- Job: hold two power cables, 9 mm thick, along 1,600 mm of ceiling track, inside the slots of a passing pickup. They carry alternating current at 8.66 kHz and weigh 450 g each.
- Datum: rail top z = 0, track centreline y = 0.
- Cable centres: y = 69, z = −32.5 and −59.5.
- Pickup slots: 17 mm high about each cable, open toward the rail, from y = 53 to 79. In curves the pickup comes 8.6 mm nearer.
- Screw heads pass over the upper cable at z = −24.3.
- Rail: a groove from y = 91.8 to 95 with its roof at z = −24, above a flat face at y = 95.
- Below, a cover at z = −73.5 and a guard strip at z = −76 clamp whatever lies between them, with M4 screws at y = 118, at mid-length and 370 and 740 mm either side.
- Cables must go in by hand, without tools.
- 600 a year.

Metal so near the cables would heat up in their field, so the holder is PVC. Its section is constant, which makes it an extrusion, sawn and drilled.

It is an angle. The 3 mm back stands in the rail's groove, and the 2.5 mm foot fills the gap between cover and guard, so one row of screws holds all three. Two arms, 2.5 mm thick, reach into the pickup's slots.

Each arm ends in a cradle of 12 mm outside and 9 mm bore. That leaves 2.5 mm to the slot above and below, and 2.2 mm under the passing screw heads; a thicker wall would eat into both. The cradle opens toward the track's centre with a mouth 8 mm wide. The 9 mm cable snaps through it and stays. The lips end at y = 64.5, so in a curve the pickup still clears them by 64.5 − 53 − 8.6 = 2.9 mm.

The part in build123d (millimetres):

```python
"""Feeder holder. An angle whose back stands in the rail's groove. The cradles on its two arms hold the feeder cables in the pickups' slots."""

from math import hypot
from build123d import *

def both(size):
    return (-size, size)


def in_a_row(count, pitch):
    return [(k - (count - 1) / 2) * pitch for k in range(count)]


CLEAR = {3: 3.4, 4: 4.5, 5: 5.5, 6: 6.6}
TRACK_L = 1600
RAIL_H = 27
FEEDER_Y, FEEDER_D, FEEDER_ZS = 69, 9, (-59.5, -32.5)  # from the rail's top; a pickup comes 8.6 nearer in a curve, and still clears by 2.9
FEEDER_LOW, FEEDER_WALL, FEEDER_GUARD_T, FEEDER_SCREW_Y = -79, 2.5, 3, 118
RAIL_BOX = (95, 136)
HOLDER_BACK = 92
HOLDER_GROOVE = 3
FEEDER_SCREW_XS = [TRACK_L / 2 + x for x in in_a_row(5, 370)]
UP = (0, 0, 1)
FAR = (0, 1, 0)
AHEAD = (1, 0, 0)
ADD, CUT, CENTRE = Mode.ADD, Mode.SUBTRACT, [(0, 0)]


def outline(points):
    """A polygon; a third number rounds that corner."""
    with BuildSketch() as sketch:
        Polygon(*[p[:2] for p in points], align=None)
        for u, v, radius in (p for p in points if len(p) > 2 and p[2]):
            fillet(min(sketch.vertices(), key=lambda c: hypot(c.X - u, c.Y - v)), radius)
    return sketch.sketch


def oblong(u0, u1, v0, v1, radius=0):
    return outline([(u0, v0, radius), (u1, v0, radius), (u1, v1, radius), (u0, v1, radius)])


def discs(diameter, points):
    with BuildSketch() as sketch:
        with Locations(*points):
            Circle(diameter / 2)
    return sketch.sketch


def across(axis, at):
    return {"X": Plane.YZ.offset(at), "Y": Plane.XZ.offset(-at), "Z": Plane.XY.offset(at)}[axis]


def pad(sketch, start, end, axis="Z", mode=ADD):
    """Extrudes a sketch between two places on an axis."""
    extrude(across(axis, min(start, end)) * sketch, abs(end - start), dir={"X": AHEAD, "Y": FAR, "Z": UP}[axis], mode=mode)


def pocket(sketch, start, end, axis="Z"):
    pad(sketch, start, end, axis, CUT)


def boss(diameter, start, end, points=CENTRE, axis="Z"):
    pad(discs(diameter, points), start, end, axis)


def drill(diameter, start, end, points=CENTRE, axis="Z"):
    pocket(discs(diameter, points), start, end, axis)


def feeder_holes():
    return [(x - TRACK_L / 2, FEEDER_SCREW_Y) for x in FEEDER_SCREW_XS]


low, top, web = FEEDER_LOW + FEEDER_GUARD_T, HOLDER_GROOVE - RAIL_H - 0.5, RAIL_BOX[0]
with BuildPart() as holder:
    pad(outline([(HOLDER_BACK, low, 1), (RAIL_BOX[1], low), (RAIL_BOX[1], low + FEEDER_WALL), (web, low + FEEDER_WALL), (web, top, 1), (HOLDER_BACK, top, 1)]), *both(TRACK_L / 2), "X")
    for z in FEEDER_ZS:
        pad(oblong(FEEDER_Y, HOLDER_BACK, z - FEEDER_WALL / 2, z + FEEDER_WALL / 2), *both(TRACK_L / 2), "X")
        boss(FEEDER_D + 3, *both(TRACK_L / 2), [(FEEDER_Y, z)], "X")
        drill(FEEDER_D, *both(TRACK_L / 2), [(FEEDER_Y, z)], "X")
        pocket(oblong(FEEDER_Y - FEEDER_D, FEEDER_Y, z - 4, z + 4), *both(TRACK_L / 2), "X")
    drill(CLEAR[4], low, low + FEEDER_WALL, feeder_holes())

result = holder.part
```
